A gripper for wafer cassettes has two of these sliding blocks, moved apart and together by one lead screw. Each carries a finger outside the gripper's case.

Datum: the lead screw's axis; "out" is toward the cassette.

- Lead nut: 12 mm body, pressed in, with a flange on the outer side.
- Two guide rods, 22 mm to each side of the screw and parallel to it, with plain bushes 10 mm across and 16 mm long.
- Case: the pocket is 62 mm wide, its floor 17.5 mm behind the axis and its lid 18.5 mm out. The lid's slot is 28 mm wide; the lid is 1.5 mm thick.
- Finger: its flat foot lies 21.5 mm out from the axis, parallel to the rods, with two countersunk M4 x 14 screws 14 mm apart through 4.76 mm.
- Load: 100 N along the rods, 66 mm out from the axis. Stroke 30 mm.
- Runs dry, above wafer cassettes. 300 a year.

All three bores run the same way, so the jaw can be a flat profile: I laser-cut it from 12.7 mm 6061 plate and ream the bores for nut and bushes in one set-up, which keeps them parallel. That matters with dry bushes, which would bind on rods that aren't true to the screw.

The body is 60 x 22 mm, 1 mm clear of the pocket on each side. A 26 mm tongue passes the lid's slot with the same play and ends 21.5 mm out, 1.5 mm above the lid, so the finger's foot never rubs on it. The tongue's end is faced parallel to the bores.

At the tongue's root, 100 N works on 55 mm: 5,500 / (26 × 12.7² / 6) = 8 MPa. So the threads set the thickness. Two M4 holes, 10.5 mm deep, sit mid-plate with 4.3 mm of metal on each side, and the screws enter 9.2 mm. Corners inside the case have a 4 mm radius.

CAD program (CadQuery, mm):

```python
"""Jaw. y runs out toward the cassette, from the robot's tool face 31.5 behind the lead screw's axis, which lies at y = SCREW_Z. z runs from the jaw's outer face toward the middle of the gripper."""

import cadquery as cq

ADAPTER = (100, 98, 8)
HAND_FLOOR = 6
GRIP_MOTOR = (35, 20)
LEAD_NUT_D = 12
SCREW_Z = ADAPTER[2] + HAND_FLOOR + GRIP_MOTOR[0] / 2
ROD_X = 22
JAW_T = 12.7
TONGUE, TONGUE_END, FINGER_HOLES = 26, 53, 14
PITCH = {2: 0.4, 3: 0.5, 4: 0.7, 5: 0.8, 6: 1, 8: 1.25, 10: 1.5}
TAP_DRILL = {2: 1.6, 3: 2.5, 4: 3.3, 5: 4.2, 6: 5, 8: 6.8, 10: 8.5}


def tapped(places, d, depth):
    """Blind threads, drilled three pitches deeper."""
    return places.cboreHole(TAP_DRILL[d], d, depth, depth + 3 * PITCH[d])


JAW_BUSH_OD = 10  # outside diameter

tongue = (
    cq.Workplane("XY", origin=(0, SCREW_Z, 0))
    .box(TONGUE, TONGUE_END - SCREW_Z, JAW_T, centered=(True, False, False))
)

jaw = (
    cq.Workplane("XY", origin=(0, SCREW_Z, 0))
    .box(2 * ROD_X + 16, 22, JAW_T, centered=(True, True, False))
    .union(tongue)
    .edges("|Z and (not >Y)")
    .fillet(4)
    .copyWorkplane(cq.Workplane("XY", origin=(0, SCREW_Z, JAW_T)))
    .pushPoints([(0, 0)])
    .hole(LEAD_NUT_D, JAW_T)
    .copyWorkplane(cq.Workplane("XY", origin=(0, SCREW_Z, JAW_T)))
    .pushPoints([(-ROD_X, 0), (ROD_X, 0)])
    .hole(JAW_BUSH_OD, JAW_T)  # H7: the bushes are sold oversize
)

finger_screws = (
    jaw.copyWorkplane(cq.Workplane("ZX", origin=(0, TONGUE_END, JAW_T / 2)))
    .pushPoints([(0, -FINGER_HOLES / 2), (0, FINGER_HOLES / 2)])
)
jaw = tapped(finger_screws, 4, 10.5)

result = jaw
```
